- Purpose: the elbow-shaped last link of a robot wrist. It tilts about x and carries the tool flange, which turns about y.
- Origin where the axes cross; x left, y back.
- Tilt hub at x -52: spigot 121 mm across and 2 long, seven M4 on a 130 circle at 45° steps, none at the front. The joint is bedded in sealant.
- A bevel wheel on x, 118 mm across, reaches in to x -35, and the heads of its screws to x -34.
- It drives a hollow bevel gear on y, 89 mm across, whose tail, 55 mm across, turns in the rear seal and ends at y -38. That gear's bearing is 96 mm outside and 8 wide, with its inner face at y -77; eight M3 on a 106 circle hold the retainer.
- A seal 63 mm outside and 5 wide closes the rear, at y -45.5 to -40.5.
- Hoses pass along y through the hollow gear's 50 mm bore; their swivel's arm comes out of it, crosses the gear's end and is held at x 38, y -38.
- Load: 20 kg; tilt torque 163 N m at peak.
- Oil inside, chips outside. Quantity: 1,500 a year.

Two gear rooms meet at a right angle, which a casting round one angled core gives directly. A356 keeps weight off the end of the arm.

A disc 141 mm across takes the hub, and a nose 115 mm across takes the flange bearing; a web joins them. The wheel's room is bored 121 H7 to x -33, which clears the gear by 1.5 mm round its rim and its screws' heads by 1 mm. The same bore centres the hub. The wall behind the room is 6.8 mm at mid-height and 5.2 mm at top and bottom, where the draft thins it, but only 1.5 mm beside the rear seal's seat.

At peak the hub's joint carries 163 N m / 0.065 m = 2.5 kN. Seven M4 at 4 kN each and friction of 0.15 hold 4.2 kN, so no dowel is needed.

The bearing's seat is 6 mm deep for a ring 8 mm wide, so the retainer bears on the ring. An M8 port takes the oil, and one M3 thread on the back holds a hose swivel's torque arm. At the brief's y -38 the arm's seat would be flush with the end of the turning hollow gear, and the arm would rub on it. The seat therefore lies at y -37, which leaves a gap of 1 mm, and the cast back of the nose stands proud of it, so that the seat can be faced. The swivel's designer is asked for an arm 1 mm longer, to reach the seat.

The model, in build123d:

```python
"""Wrist body."""

import math
from collections import namedtuple
from build123d import *

Facing = namedtuple("Facing", "name way at size stock hole", defaults=(4, 0))
Bore = namedtuple("Bore", "name way at steps cored", defaults=(0,))
Reamed = namedtuple("Reamed", "name way points d depth recess", defaults=(None,))
Tapped = namedtuple("Tapped", "name way points d depth recess drill", defaults=(None, None))
Pocket = namedtuple("Pocket", "name way at corners depth")
FIT = "H7"
WAYS = {"+X": (1, 0, 0), "-X": (-1, 0, 0), "+Y": (0, 1, 0), "-Y": (0, -1, 0), "+Z": (0, 0, 1), "-Z": (0, 0, -1)}
SPLAY = 9
LEANS = {"-Y up": -SPLAY, "-Y down": SPLAY, "+Y up": SPLAY, "+Y down": -SPLAY, "+Z back": -SPLAY, "-Z back": SPLAY}
WAYS |= {name: tuple(Vector(WAYS[name[:2]]).rotate(Axis.X, angle)) for name, angle in LEANS.items()}


def face(way, at=(0, 0, 0), turn=0):
    """The plane at a point that looks one way; turn is counted about the positive axis."""
    across = Vector(0, 1, 0) if way[1] == "X" else Vector(1, 0, 0)
    return Plane(at, across.rotate(Axis((0, 0, 0), WAYS["+" + way[1]]), turn), WAYS[way])


def polar(way, at, radius, angle):
    return tuple(round(v, 4) for v in Vector(at) + face(way, at, angle).x_dir * radius)


def circle(way, at, pcd, count, start=0):
    return [polar(way, at, pcd / 2, start + 360 * k / count) for k in range(count)]


def oblong(u0, u1, v0, v1, radius=0):
    return [(u0, v0, radius), (u1, v0, radius), (u1, v1, radius), (u0, v1, radius)]


def tan(degrees):
    return math.tan(math.radians(degrees))


FINE_PITCH = {14: 1.5, 36: 1.25}
PITCH = {3: 0.5, 4: 0.7, 5: 0.8, 6: 1, 8: 1.25, 10: 1.5, 12: 1.75, **FINE_PITCH}
DRAFT = 1.5
LEAD_IN = 0.5
NIP = 0.25  # a retainer stands so far off its housing, and so bears on the bearing's ring even where that is narrowest
DRILL_POINT = 140
CORD, SLIM_CORDS = 2, {96: 1.5}  # O-rings lie in a step at the mouth of a pilot bore; the slim ones by bore
CORD_STEP = (2.8, 0.8)  # its extra diameter and its depth, in cords


def cord(bore):
    return SLIM_CORDS.get(bore, CORD)


def sealed(d, depth, gap=0):
    """The steps of a pilot bore with an O-ring at its mouth; gap: how far the piece that squeezes it stands off."""
    return [(d + CORD_STEP[0] * cord(d), CORD_STEP[1] * cord(d) - gap), (d, depth, FIT)]


STOCK = 3
J5_HUB_X = -52
J5_HUB_PCD = 130
J6_REAR_SEAL = (55, 63, 5)
J5_HUB_ANGLES = [a for a in range(0, 360, 45) if a != 180]  # none at the front, where the flange's axis passes
WRIST_RING = 57.5
J6_FACE = -83
J6_BACK = -40
WRIST_WALL_X = -33
WRIST_DISC = [(0, J5_HUB_X - STOCK), (70.5, J5_HUB_X - STOCK), (70.5, -26, 11), (0, -26)]
WRIST_NOSE = [(0, J6_FACE - STOCK), (WRIST_RING, J6_FACE - STOCK), (WRIST_RING, -52, 12), (44, J6_BACK + 4, 4), (0, J6_BACK + 4)]
WRIST_WEB = [(-50, 10, 9), (-50, -80, 9), (-4, -80, 9), (-4, -56, 9), (-27, -36, 20), (-30, 10, 9)]
J6_RETAINER_PCD = 106
WRIST_PLUG_AT = (0, -66, WRIST_RING - 1.5)
SWIVEL_SCREW = (38, -37, 0)  # its seat lies 1 behind the end of the hollow gear, so that the fixed arm clears it
WRIST_BODY_CUTS = [
    Facing("hub face", "-X", (J5_HUB_X, 0, 0), 143, 6, 100),
    Bore("bevel gear room", "-X", (J5_HUB_X, 0, 0), [(121, WRIST_WALL_X - J5_HUB_X, FIT)]),
    Tapped("hub screws", "-X", [polar("+X", (J5_HUB_X, 0, 0), J5_HUB_PCD / 2, a) for a in J5_HUB_ANGLES], 4, 9),
    Facing("retainer face", "-Y", (0, J6_FACE, 0), 140, 6, 70),
    Bore("J6 bearing seat", "-Y", (0, J6_FACE, 0), [*sealed(96, 6, NIP), (92, 37)], 0),
    Bore("rear seal seat", "-Y", (0, J6_FACE + 37, 0), [(J6_REAR_SEAL[1], 5.5, FIT), (57, 11)]),
    Tapped("retainer screws", "-Y", circle("+Y", (0, J6_FACE, 0), J6_RETAINER_PCD, 8, 22.5), 3, 7),
    Tapped("swivel's torque arm", "+Y", [SWIVEL_SCREW], 3, 5, (24, 2)),
    Tapped("oil port", "+Z", [WRIST_PLUG_AT], 8, 14, (14, 3)),
]


def outline(corners):
    """A face inside corners (u, v) or (u, v, radius)."""
    points, arcs = [Vector(c[0], c[1]) for c in corners], []
    for k, corner in enumerate(corners):
        here, radius = points[k], corner[2] if len(corner) > 2 else 0
        back, on = (points[k - 1] - here).normalized(), (points[(k + 1) % len(points)] - here).normalized()
        half = math.radians(back.get_angle(on)) / 2
        reach, middle = radius / math.tan(half), radius / math.sin(half) - radius
        arcs.append((here + back * reach, here + (back + on).normalized() * middle, here + on * reach) if radius else (here,))
    edges = []
    for arc, following in zip(arcs, arcs[1:] + arcs[:1]):
        if len(arc) > 1:
            edges.append(Edge.make_three_point_arc(*arc))
        if (following[0] - arc[-1]).length > 1e-5:
            edges.append(Edge.make_line(arc[-1], following[0]))
    return Face(Wire(edges))


def inset(corners, by):
    """The corners of the outline that lies so far inside."""
    points = [Vector(c[0], c[1]) for c in corners]
    sense = math.copysign(1, sum(points[k - 1].cross(p).Z for k, p in enumerate(points)))
    result = []
    for k, corner in enumerate(corners):
        come, go = (points[k] - points[k - 1]).normalized(), (points[(k + 1) % len(points)] - points[k]).normalized()
        at = points[k] + Vector(0, 0, sense).cross(come + go) * (by / (1 + come.dot(go)))
        radius = corner[2] if len(corner) > 2 else 0
        result.append((at.X, at.Y, radius and radius - by * math.copysign(1, sense * come.cross(go).Z)))
    return result


def prism(plane, corners, low, high):
    with BuildPart() as part:
        extrude(plane.offset(low) * outline(corners), high - low, dir=plane.z_dir)
    return part.part


def drafted(plane, corners, low, high, parting=0, edges=(0, 0), draft=DRAFT):
    """A body that has these corners on the parting and leans in toward low and high, where its edges are rounded."""
    with BuildPart() as part:
        loft([plane.offset(h) * outline(inset(corners, abs(h - parting) * tan(draft))) for h in sorted({low, parting, high})], ruled=True)
        for level, radius in zip((low, high), edges):
            if radius:
                fillet([e for e in part.edges() if abs(plane.to_local_coords(e @ 0.5).Z - level) < 1e-4], radius)
    return part.part


def revolved(profile, way="+Z", at=(0, 0, 0)):
    """Corners (r, z) or (r, z, radius), turned about an axis."""
    with BuildPart() as part:
        revolve(Plane.XZ * outline(profile), Axis.Z)
    return face(way, at).location * part.part


def ring(inner, outer, low, high, way="+Z", at=(0, 0, 0)):
    return revolved(oblong(inner / 2, outer / 2, low, high), way, at)


def drill_depth(cut):
    """How deep the drill's full diameter goes."""
    if isinstance(cut, Tapped):
        return cut.drill or cut.depth + 2 * PITCH[cut.d]
    return cut.depth + isinstance(cut, Reamed)


def drill_size(cut):
    if isinstance(cut, Tapped):
        return round(cut.d - PITCH[cut.d] + 0.01, 1)
    return cut.d - 0.2 * isinstance(cut, Reamed)


FACE_MILL = 50


def cutters(cut):
    """The solids that a machined feature takes away."""
    if isinstance(cut, Facing):
        if isinstance(cut.size, tuple):
            u, v = (side / 2 for side in cut.size)
            return [prism(face(cut.way, cut.at), oblong(-u, u, -v, v, FACE_MILL / 2), 0, cut.stock + 1)]
        return [ring(0, cut.size, 0, cut.stock + 1, cut.way, cut.at)]
    if isinstance(cut, Pocket):
        return [prism(face(cut.way, cut.at), cut.corners, -cut.depth, 0)]
    if isinstance(cut, Bore):
        profile, top = [], 0
        for d, depth, *fit in cut.steps:
            profile += [(d / 2 + LEAD_IN, -top), (d / 2, -top - LEAD_IN)] if fit else [(d / 2, -top)]
            profile.append((d / 2, -depth))
            top = depth
        return [revolved([(0, 0), *profile, (0, -top)], cut.way, cut.at)]
    r, depth = drill_size(cut) / 2, drill_depth(cut)
    profile = [(0, cut.recess[1]), (cut.recess[0] / 2, cut.recess[1]), (cut.recess[0] / 2, 0)] if cut.recess else [(0, 0)]
    profile += [(cut.d / 2, 0), (cut.d / 2, -cut.depth), (r, -cut.depth), (r, -depth), (0, -depth - r / tan(DRILL_POINT / 2))]
    hole = revolved(list(dict.fromkeys(profile)))
    return [face(cut.way, p).location * hole for p in cut.points]


def wrist_body_skin():
    with BuildPart() as part:
        add(revolved(WRIST_DISC, "+X") & drafted(Plane.XY, oblong(-90, WRIST_DISC[-1][1] - 0.2, -90, 90), -80, 80))
        add(revolved(WRIST_NOSE, "+Y") & drafted(Plane.XY, oblong(-90, 90, -120, WRIST_NOSE[-1][1] - 0.2), -80, 80))
        add(drafted(Plane.XY, WRIST_WEB, -55, 55, 0, (7, 7)))
    return part.part


def wrist_body_rooms():
    with BuildPart() as part:
        add(ring(0, 114, J5_HUB_X - 10, WRIST_WALL_X - STOCK, "+X"))
        add(revolved([(0, J6_FACE - 8), (43, J6_FACE - 8), (43, -49), (25, -49), (25, J6_BACK + 8), (0, J6_BACK + 8)], "+Y"))
    return [part.part]


blank = wrist_body_skin()
cuts = WRIST_BODY_CUTS
rooms = wrist_body_rooms()

with BuildPart() as part:
    add(blank)
    for room in rooms:
        add(room, mode=Mode.SUBTRACT)
    for cut in cuts:
        add(cutters(cut), mode=Mode.SUBTRACT)

result = part.part
```
